- Carries the idler of a toothed belt that moves a shuttle's sliding arm, and sets the belt's tension.
- Datum: the back of an 8 mm bulkhead, and the belt's centre height.
- Idler: on a 28 mm foot with an M6 thread; the belt runs 17 mm to the side of the foot's face. Its axis is 40 mm behind the bulkhead and must adjust by 6 mm either way.
- Bulkhead: 5.5 mm holes 20 above and below centre, and a 4.5 mm hole at centre for a key.
- Tray floor: 32 below centre, with 5.5 mm holes 70 and 88 behind the bulkhead.
- All these holes lie 21 mm to the side of the belt's middle, 4 mm beyond the foot's face.
- A converter begins at 106.
- The belt pulls the idler toward the bulkhead with up to 800 N. The thin bulkhead shouldn't carry that alone.
- 300 a year.

The plate stands on edge between bulkhead and tray, so both can hold it. It is laser-cut from 8 mm aluminium, 98 × 64 mm, which puts its lower edge on the tray floor and its end 8 mm short of the converter.

Two M5 threads in the front edge fix it to the bulkhead. Two more in the lower edge tie it to the tray, which takes the pull along its floor and spares the bulkhead from bending.

The idler's screw sits in a slot 6.6 wide with 12 mm of travel. An M4 jack screw pushes it along. Its thread opens into the slot, and a 4.5 mm hole from the front edge, in line with the bulkhead's, lets a key reach it.

The belt runs 21 mm beside the plate's middle. At the slot this bends it by 800 × 21 / 612 = 27 MPa.

The model, in CadQuery:

```python
"""Idler plate, drawn lying flat: x runs from the bulkhead's back, y is the height from the belt's centre, and the idler's foot sits on z = 0."""

import math
import cadquery as cq

BAY_Y, WALL_S = 386, 8
BACK_Y = BAY_Y + WALL_S
TRAY_S = 2
TRAY_H = -64
FLOOR_H = TRAY_H + TRAY_S
PLATE_S, ADJUST = 8, 4  # the plate's thickness, and a third of its slot's travel
WIDTH_Y, WIDTH_H, WIDTH_PLATE_HS, WIDTH_PLATE_L = 434, -30, (-50, -10), 98
WIDTH_PLATE_W, WIDTH_TIE_YS = 2 * (WIDTH_H - FLOOR_H), (464, 482)  # the plate is screwed to the tray, whose floor takes the belt's pull
PITCHES = {2: 0.4, 3: 0.5, 4: 0.7, 5: 0.8, 6: 1, 8: 1.25, 12: 1}  # coarse, but for M12
CORES = {2: 1.6, 3: 2.5, 4: 3.3, 5: 4.2, 6: 5, 8: 6.8, 12: 11}
CLEAR = {2: 2.4, 3: 3.4, 4: 4.5, 5: 5.5, 6: 6.6, 8: 9}
POINT = 1 / math.tan(math.radians(59)) / 2  # a drill's point, in diameters
PX = (1, 0, 0)
PY = (0, 1, 0)


def bore_tool(at, into, side):
    """A round tool whose side is given as (depth, radius) points."""
    plane = cq.Plane(origin=at, xDir=into, normal=(0, 0, 1))
    return cq.Workplane(plane).polyline([(0, 0), *side]).close().revolve(360, (0, 0), (1, 0))


def drilled(at, into, d, depth):
    return bore_tool(at, into, [(0, d / 2), (depth, d / 2), (depth + d * POINT, 0)])


def drilled_depth(m, depth):
    """How far the drill's full diameter goes under a blind thread."""
    return depth + 2 * PITCHES[m]


def tapped(at, into, m, depth, blind=False):
    side = [(0, m / 2), (depth, m / 2)]
    if blind:
        core, deep = CORES[m], drilled_depth(m, depth)
        side += [(depth, core / 2), (deep, core / 2), (deep + core * POINT, 0)]
    else:
        side.append((depth, 0))
    return bore_tool(at, into, side)


WIDTH_AT = (WIDTH_Y - BACK_Y, 0)
PLATE_FOOT_HOLES = ([tapped((0, h - WIDTH_H, PLATE_S / 2), PX, 5, 14, True) for h in WIDTH_PLATE_HS]
                    + [tapped((y - BACK_Y, -WIDTH_PLATE_W / 2, PLATE_S / 2), PY, 5, 16, True) for y in WIDTH_TIE_YS])
JACK_NECK, JACK_THREAD = 22, 12
IDLER_PLATE_HOLES = PLATE_FOOT_HOLES + [drilled((0, 0, PLATE_S / 2), PX, CLEAR[4], JACK_NECK), tapped((JACK_NECK, 0, PLATE_S / 2), PX, 4, JACK_THREAD)]


def width_plate_blank(bore=None):
    """With a slot for the idler; if a bore is given, with a round hole instead, which this plate doesn't use."""
    blank = (
        cq.Workplane("XY")
        .box(WIDTH_PLATE_L, WIDTH_PLATE_W, PLATE_S, centered=(False, True, False))
        .edges("|Z and >X")
        .fillet(6)
    )
    opening = cq.Workplane("XY").pushPoints([WIDTH_AT])
    opening = opening.circle(bore / 2) if bore else opening.slot2D(3 * ADJUST + CLEAR[6], CLEAR[6])
    return blank.cut(opening.extrude(PLATE_S))


plate = width_plate_blank()
for hole in IDLER_PLATE_HOLES:
    plate = plate.cut(hole)

result = plate
```
